At the end of each arm of a worn load-carrying frame the wearer needs something to hold, and a place to bolt his tool or a load hook.

Datum: midway between the two stem screws; x along them, y inward to the hand.

- Stem: its lower end is 42 × 20 mm, with two M6 threads at x = ±15.
- Tool bracket: two M6 bolts at x = ±35, y = 5.
- The fingers close at about y = 100, since the stem stands outside the forearm. A gloved hand is 85 mm wide.
- Load: 50 N downward, at the tool's bolts or at the grip.
- It swings past the thigh, so no hooks or sharp corners.
- Sweat, dust, knocks; 200 a year.

One flat loop does both jobs: a root that is screwed under the stem, two side bars, and a far bar as the grip. With no bend or joint it comes off the laser finished but for tumbling and paint.

The opening is 80 mm deep and about 92 mm wide at the grip, enough for the glove. The grip runs from y = 96 to 104. It is 8 × 5 mm, slim for a bare hand, which I accept because the arm carries the load.

The side bars are 12 mm wide. With 50 N on the grip, 84 mm from the root, they see 4.2 N m on 100 mm³, or 42 MPa. 5052-H32 yields near 190, so 5 mm sheet is enough and a stronger alloy gains nothing.

The root is deep enough to leave more than 5 mm round the tool's 6.6 mm holes. Its outer corners are rounded with 20 and 10 mm.

CAD program (CadQuery, mm):

```python
"""Hand frame."""

import cadquery as cq

CLEARANCE = {3: 3.4, 4: 4.5, 5: 5.5, 6: 6.6, 8: 9}


def outline(corners, thickness):
    """A polygon whose corners (x, y, radius) are rounded."""
    body = cq.Workplane("XY").polyline([(x, y) for x, y, _ in corners]).close().extrude(thickness)
    for x, y, r in corners:
        corner = cq.selectors.NearestToPointSelector((x, y, thickness / 2))
        body = body.edges("|Z").edges(corner).fillet(r)
    return body


def both_halves(corners):
    """Corners on the side of +x, and their mirror images."""
    return corners + [(-x, y, r) for x, y, r in reversed(corners)]


HAND_T = 5
HAND_SCREWS = 30
HAND_HALF, HAND_REACH, HAND_BAR = 56, 104, 12  # y inward from the stem's screws
TOOL_BOLTS, TOOL_AT = 70, 5  # a tool's bracket or a load hook is bolted under the frame's root with two M6
HAND_HOLES = [(s * x / 2, y) for x, y in ((HAND_SCREWS, 0), (TOOL_BOLTS, TOOL_AT)) for s in (1, -1)]


def hand_frame_shape():
    outside = outline(both_halves([(24, -9.5, 20), (HAND_HALF, 4, 10), (HAND_HALF + 2, HAND_REACH, 4)]), HAND_T)
    inside = outline(both_halves([(HAND_HALF - HAND_BAR, 16, 6), (HAND_HALF + 2 - HAND_BAR, HAND_REACH - 8, 4)]), HAND_T)
    return outside.cut(inside)


hand = (
    hand_frame_shape()
    .faces(">Z")
    .workplane(origin=(0, 0, HAND_T))
    .pushPoints(HAND_HOLES)
    .hole(CLEARANCE[6])
)

result = hand
```
